- Carries and turns one drive wheel of a robot vacuum. Distances in mm, outward from the closed wall behind the inner bush.
- Two sintered bushes, bore 5: 0 to 5 and 16.4 to 21.4.
- Nylon gear, 5 wide, bore 4.88: 11.1 to 16.1. It must neither turn nor creep on the axle.
- ABS wheel hub: 22.8 to 31.8, bore 5.0 with two flats 4.06 apart at its outer end, opening with the draft to 5.19 and 4.25 at its inner end, held by an M2.5 screw from outside that reaches 3.9 into the axle.
- The tyre's middle lies at 27.4.
- Loads: 11 N standing, 75 N coming off a sill; torque up to 0.3 N m, both ways, at 85 rpm.
- Damp floors, hair and dust.
- 200,000 a year.

Round, stepped and threaded at one end: a turned part. Free-cutting steel keeps the cycle short at this number, and nickel plating protects it from damp.

The shaft is 4.96 mm, for 0.04 mm of play in the bushes. The worst bending is at the outer bush: 75 N x 8.5 mm over a section modulus of 12 mm³ gives 53 MPa, far below the steel's yield.

A 6 mm collar runs from 5.3 to 11.1 mm. The gear is pressed on a knurl until it meets the collar, which sets its place without a gauge. On a plain shaft only 0.08 mm of press fit would hold the gear, the nylon slackens with time, and the gear could slip. So a straight knurl of 0.5 mm pitch, 5.1 mm over its crests, runs from 11.6 to 15.6 mm; the program draws it as a plain band of that size. Its 32 ridges bite 0.11 mm deep, and 0.3 N m, or 118 N at the crests, presses the nylon with 118 N / (32 x 4 mm x 0.11 mm) = 8 MPa, far below its yield. Collar and gear each stop 0.3 mm short of a bush, so the axle can't wander. Its inner end lies 0.5 mm from the closed wall: at 0.2 mm it would rub there before the collar met the bush. That makes the axle 31.3 mm long.

At the wheel's end two milled flats, 9.2 mm long, carry the torque. The hub's bore is tightest at its outer end, so parallel flats would bear there first, and that isn't enough. With 40 MPa at the flats' edges, where ABS yields, each mm of length carries 2/3 x 40 MPa x (1.47 mm)² = 57 N mm. But the bore opens by 0.01 mm a side with each mm inward, and the ABS gives only about 0.05 mm before it yields, so the pressure would fade to nothing within 5 mm: 57 x 5 / 2 makes 0.14 N m, not 0.3, and the hub would work loose. So the flats are milled to the bore's slope of 0.6°, 4 mm apart at the end and 4.19 mm where they begin. They bear along 8.3 mm, and 0.3 N m presses the ABS with about 28 MPa. The M2.5 thread is 6 mm deep. Both ends are chamfered to enter bushes and hub.

CAD program (FreeCAD, mm):

```python
"""Axle. Its inner end is z = 0, 0.5 outward from the closed wall; z points outward."""

import math

import FreeCAD as App
import Part
from FreeCAD import Vector

FINE_DRAFT = 0.6  # in the hub's bore
THIN = 2
GEAR_Z = 2.6
GEAR_STEP = 3.5
AXLE_D, AXLE_FOOT, AXLE_LONG, AXLE_FLAT, AXLE_FLAT_LONG = 4.96, 2.5, 31.3, 2, 9.2
AXLE_KNURL = 5.1  # over its crests; straight, pitch 0.5
AXLE_THREAD, AXLE_THREAD_DEEP, AXLE_DRILL, AXLE_EDGE, AXLE_COLLAR = 2.5, 6, (2.05, 8), 0.3, 6
BUSH = (5, 9, 5)  # sintered bush: bore, outside, length


def cylinder(d, z0, z1):
    return Part.makeCylinder(d / 2, z1 - z0, Vector(0, 0, z0))


LAST_Z = GEAR_Z + 3 * GEAR_STEP
COLLAR_SPAN = (THIN + BUSH[2] + 0.3 - AXLE_FOOT, LAST_Z - AXLE_FOOT)  # on the axle, from the inner bush to the gear
KNURL_SPAN = (LAST_Z + 0.5 - AXLE_FOOT, LAST_Z + 4.5 - AXLE_FOOT)  # within the gear

axle = cylinder(AXLE_D, 0, AXLE_LONG)
axle = axle.makeChamfer(AXLE_EDGE, [e for e in axle.Edges if isinstance(e.Curve, Part.Circle)])
axle = axle.multiFuse([
    cylinder(AXLE_COLLAR, *COLLAR_SPAN),
    cylinder(AXLE_KNURL, *KNURL_SPAN),  # knurl, drawn as a plain band
]).removeSplitter()

# flats, to the slope of the hub's bore
flat_end = AXLE_LONG - AXLE_FLAT_LONG
flat_foot = AXLE_FLAT + AXLE_FLAT_LONG * math.tan(math.radians(FINE_DRAFT))
profile = Part.makePolygon([
    Vector(AXLE_FLAT, -AXLE_D, AXLE_LONG),
    Vector(AXLE_D, -AXLE_D, AXLE_LONG),
    Vector(AXLE_D, -AXLE_D, flat_end),
    Vector(flat_foot, -AXLE_D, flat_end),
    Vector(AXLE_FLAT, -AXLE_D, AXLE_LONG),
])
flat = Part.Face(profile).extrude(Vector(0, 2 * AXLE_D, 0))
axle = axle.cut(flat).cut(flat.mirror(Vector(0, 0, 0), Vector(1, 0, 0)))

axle = axle.cut(cylinder(AXLE_THREAD, AXLE_LONG - AXLE_THREAD_DEEP, AXLE_LONG))  # M2.5
axle = axle.cut(cylinder(AXLE_DRILL[0], AXLE_LONG - AXLE_DRILL[1], AXLE_LONG))

result = axle.removeSplitter()
Part.show(result)
```
